- A steering arm on top of a drone's nose-leg post. A pushrod turns the post through it, 30° each way.
- Datum: the post's axis at its top face.
- Post: 40 mm across, with three M4 threads on a 26 mm circle, one of them toward the rod. A screw head, 10 mm across and 6 mm high, stands in the middle.
- Around the post a sleeve of 44 mm outside diameter ends level with the top face. The arm must press on it, to clamp a bearing.
- Rod: its ball end is held by an M4 screw 45 mm from the axis, and seats 8 mm above the datum.
- Torque: 20 N m at the servo's peak, which is 444 N at the rod.
- 24 a year.

The part has two jobs, lever and clamp. A flat plate does the first, and does the second only if the sleeve stands proud of the post. At 8 mm thick it reaches from the post's end to the seat of the rod's ball, and is thick enough to be tapped for the rod's M4 screw, so no nut is needed.

The round end is 44 mm across and so covers the sleeve fully. But a sleeve that is made level with the post can't be relied on: if it comes out even 0.05 mm short, the arm rests on the post alone and the bearing stays loose. So the sleeve's designer is asked to make it 3 mm long instead of 2.5. At assembly it is faced, and lapped until it stands 0.02 mm proud of the post with the bearing's play taken up. The screws then draw the arm down on sleeve and post together, and its underside stays flat. An 11 mm hole in its centre clears the screw head. Three 4.5 mm holes take the screws to the post. At peak torque each carries 20 / (3 × 0.013) = 513 N. The one toward the rod also takes its third of the rod's 444 N in the same direction, 661 N in all, which is little for M4.

From there the outline runs in straight tangents to a 12 mm round end at the rod. Beside the round end the arm is about 30 mm wide, and 444 N bends it with less than 10 MPa. 6061-T6 is ample. It is cut by laser, drilled, tapped and anodised with the thread masked.

The part in build123d (millimetres):

```python
"""Tiller. z = 0 is the middle of its thickness, 4 mm above the post's top face; the rod is toward +y."""

import math
from bisect import bisect
from collections import namedtuple
from build123d import *

CLEAR = {3: 3.4, 4: 4.5, 5: 5.5, 6: 6.6, 8: 9, 10: 10.2}  # holes for screws
ROOT_Y = 400
TIP_Y = 3500
ROOT_NOSE, TIP_NOSE, ROOT_CHORD, TIP_CHORD = 187, 129, 650, 404
THICK, CAMBER, EDGE = 0.155, 0.04, 3.6  # section, and its trailing edge
FLAP_CHORD = 120
HINGE_Z = 13
LIP = 6
FLAP_LINK_Y, AILERON_LINK_Y = 1100, 2797
FIN = [(690, -2123, -2448, 39), (850, -2044, -2442, 48), (895, -2052, -2440, 48), (1345, -2105, -2422, 42)]  # z, nose, tail, thickness
RUDDER_X = -2339
RUDDER_LINK_Z = 988
TAIL_CHORD = 305
TAIL_THICK = 42
ELEVATOR_CHORD = 85
ELEVATOR_LINK_Y = 410
TAIL_LIP = 4


def between(a, b, share):
    return a + (b - a) * share


def ring_of(d, count, start=0):
    """Points on a bolt circle."""
    return [(d / 2 * math.cos(a), d / 2 * math.sin(a)) for a in (math.radians(start + 360 * k / count) for k in range(count))]


def belted(*circles):
    """The outline round circles (x, y, radius) that are listed anticlockwise, as a belt runs round pulleys."""
    runs = []
    for (x0, y0, r0), (x1, y1, r1) in zip(circles, [*circles[1:], circles[0]]):
        angle = math.atan2(y1 - y0, x1 - x0) - math.acos((r0 - r1) / math.hypot(x1 - x0, y1 - y0))
        out = Vector(math.cos(angle), math.sin(angle))
        runs.append(Edge.make_line(Vector(x0, y0) + out * r0, Vector(x1, y1) + out * r1))
    return Face(Wire([*runs, *(Edge.make_tangent_arc(a @ 1, a % 1, b @ 0) for a, b in zip(runs, [*runs[1:], runs[0]]))]))


def flat_piece(outline, thickness, holes=(), cut_outs=()):
    """A plate about z = 0, with round holes (centre, diameter) and cut-outs."""
    with BuildPart() as plate:
        with BuildSketch():
            add(outline)
            for cut_out in cut_outs:
                add(cut_out, mode=Mode.SUBTRACT)
            for centre, d in holes:
                with Locations(tuple(centre)):
                    Circle(d / 2, mode=Mode.SUBTRACT)
        extrude(amount=thickness / 2, both=True)
    return plate.part


def wing_section(y):
    share = (y - ROOT_Y) / (TIP_Y - ROOT_Y)
    chord = between(ROOT_CHORD, TIP_CHORD, share)
    return between(ROOT_NOSE, TIP_NOSE, share), chord, THICK * chord, CAMBER * chord, EDGE


def tail_section(y):
    return 0, TAIL_CHORD, TAIL_THICK, 0, 2


def fin_section(z):
    i = min(max(bisect([row[0] for row in FIN], z) - 1, 0), len(FIN) - 2)
    _, nose, tail, thick = (between(a, b, (z - FIN[i][0]) / (FIN[i + 1][0] - FIN[i][0])) for a, b in zip(FIN[i], FIN[i + 1]))
    return nose, nose - tail, thick, 0, 2


ARMS = {"Long": 45, "Short": 32, "Stub": 24}  # a servo's arm and its horn are equally long
HORN_T = 8
SKEW = math.degrees(math.atan2(TIP_NOSE - TIP_CHORD - ROOT_NOSE + ROOT_CHORD, TIP_Y - ROOT_Y))


def hinge_x(y):
    return wing_section(y)[0] - wing_section(y)[1] + FLAP_CHORD


def wing_hinge(y, side=1):
    return Pos(hinge_x(y), side * y, HINGE_Z) * Rot(0, 0, -side * SKEW)


def elevator_hinge(y, side=1):
    return Pos(ELEVATOR_CHORD - TAIL_CHORD, side * y, 0)


def rudder_hinge(z, side=1):
    return Pos(RUDDER_X, z, 0)


Link = namedtuple("Link", "servo arm reach rise rake hand section hinge y face lip hump", defaults=[None] * 6)
LINKS = {
    "Flap": Link("Wing servo", "Long", 70, -6, -17, -1, wing_section, wing_hinge, FLAP_LINK_Y, -1, LIP, [(34, 10), (30, 52), (96, 52), (132, 18), (132, 10)]),
    "Aileron": Link("Wing servo", "Stub", 69, 13, 0, 1, wing_section, wing_hinge, AILERON_LINK_Y, 1, LIP),
    "Elevator": Link("Tail servo", "Short", 90, 0, 0, 1, tail_section, elevator_hinge, ELEVATOR_LINK_Y, 1, TAIL_LIP, [(24, 5), (10, 20), (-22, 28), (-8, 43), (108, 43), (132, 24), (132, 5)]),
    "Rudder": Link("Tail servo", "Stub", 90, 2, 0, -1, fin_section, rudder_hinge, RUDDER_LINK_Z, 1, TAIL_LIP),
    "Steering": Link("Wing servo", "Long", 100, 0, 0, -1),
    "Throttle": Link("Throttle servo", "Long", 210, -10, 0, 1),
}


def arm_tip(link):
    rake = math.radians(link.rake)
    return ARMS[link.arm] * math.sin(rake), ARMS[link.arm] * math.cos(rake)


RING_STEP = (44, 48)
TILLER_HOLE = 11
TILLER_BOLTS = ring_of(26, 3, 90)

tip = arm_tip(LINKS["Steering"])

result = flat_piece(belted((0, 0, RING_STEP[0] / 2), (*tip, 6)), HORN_T, [(tip, 4), ((0, 0), TILLER_HOLE), *((at, CLEAR[4]) for at in TILLER_BOLTS)])
```
